- Lets gas through a vacuum pump's port one way only. Each head needs one at the inlet and one at the outlet, and a single part should serve both: 24,000 a year.
- Datum: the valve's axis and the flat metal face on which it seats. The port is 4 mm across, on the axis.
- Pocket: 18.3 mm across, 1.55 mm deep, closed by a second metal face. The valve must also seal the joint between the two faces.
- At the inlet, an island 13.2 mm across fills the pocket's middle. It has a round room in it, 7.8 mm across, and a slot 4 mm wide out to the pocket.
- Depth for opening: 2.05 mm from the seat at both places.
- Load when shut: 1.1 bar on the port, π/4 × 4² × 0.11 = 1.4 N.
- Dry air or nitrogen, heads at about 60 °C (estimate).
- 1,425 openings a minute for 12,000 h. A technician renews it by hand.

One moulding does both jobs: a flap that shuts the port, and a bead round it that seals the joint. I compression-mould it in FKM, and the flap returns by its own elasticity, without a spring.

The bead is 17.6 mm outside, 14 mm inside and 2 mm high. In a 1.55 mm pocket it is squeezed by 22%. Rubber doesn't compress, so it needs somewhere to go: the bead's section is about 3.3 mm², and the groove round the island offers 2.55 × 1.55 = 3.95 mm².

The flap is 6.8 mm across and overlaps the port by 1.4 mm all round. It is 0.8 mm thick, which leaves 1.25 mm of lift before the pocket stops it. A tongue 3 mm wide joins it to the bead, with 1 mm fillets at the flap. It bends most at its other end, though: the gas pushes at the port's axis, 7 mm from the bead but only 3 mm from where the tongue meets the flap. If the corners at the bead were sharp, 1,425 × 60 × 12,000 = 1.03 billion openings could start a crack there. So they have 0.5 mm fillets, which clear the island by 0.46 mm. The bead's lower edge is rounded and would leave the fillets little to end on, so the tongue widens there into a foot 5 mm wide, within the bead.

The flap lies flush with one face of the bead, so it rests flat on its seat. Turned over, the same part serves the other port.

CAD program (FreeCAD, mm):

```python
"""Valve. The bead seals round the port; the flap lies flush with the face that is toward its seat."""

import FreeCAD as App
import Part
from FreeCAD import Vector

VALVE_D, VALVE_BORE, BEAD_H, VALVE_T, LOBE_D, TONGUE_W = 17.6, 14, 2, 0.8, 6.8, 3
FOOT_FROM, FOOT_TO, FOOT_W, FOOT_R = 6.75, 7.75, 5, 0.5  # the tongue's foot lies within the bead

lobe = Part.makeCylinder(LOBE_D / 2, VALVE_T)
tongue = Part.makeBox((VALVE_BORE + VALVE_D) / 4, TONGUE_W, VALVE_T, Vector(0, -TONGUE_W / 2, 0))
foot = Part.makeBox(FOOT_TO - FOOT_FROM, FOOT_W, VALVE_T, Vector(FOOT_FROM, -FOOT_W / 2, 0))
flap = lobe.fuse(tongue).fuse(foot).removeSplitter()
flap = flap.makeFillet(1, [e for e in flap.Edges
                           if isinstance(e.Curve, Part.Line) and e.BoundBox.ZLength > VALVE_T / 2
                           and 1 < e.CenterOfMass.x < LOBE_D / 2])
# The tongue bends most at the bead, so its corners there are rounded too
flap = flap.makeFillet(FOOT_R, [e for e in flap.Edges
                                if isinstance(e.Curve, Part.Line) and e.BoundBox.ZLength > VALVE_T / 2
                                and abs(e.CenterOfMass.x - FOOT_FROM) < 0.01
                                and abs(e.CenterOfMass.y) < FOOT_W / 2 - 0.1])

bead = Part.makeCylinder(VALVE_D / 2, BEAD_H).cut(Part.makeCylinder(VALVE_BORE / 2, BEAD_H))
bead = bead.makeFillet(0.6, [e for e in bead.Edges if isinstance(e.Curve, Part.Circle)])

result = flap.fuse(bead).removeSplitter()
Part.show(result)
```
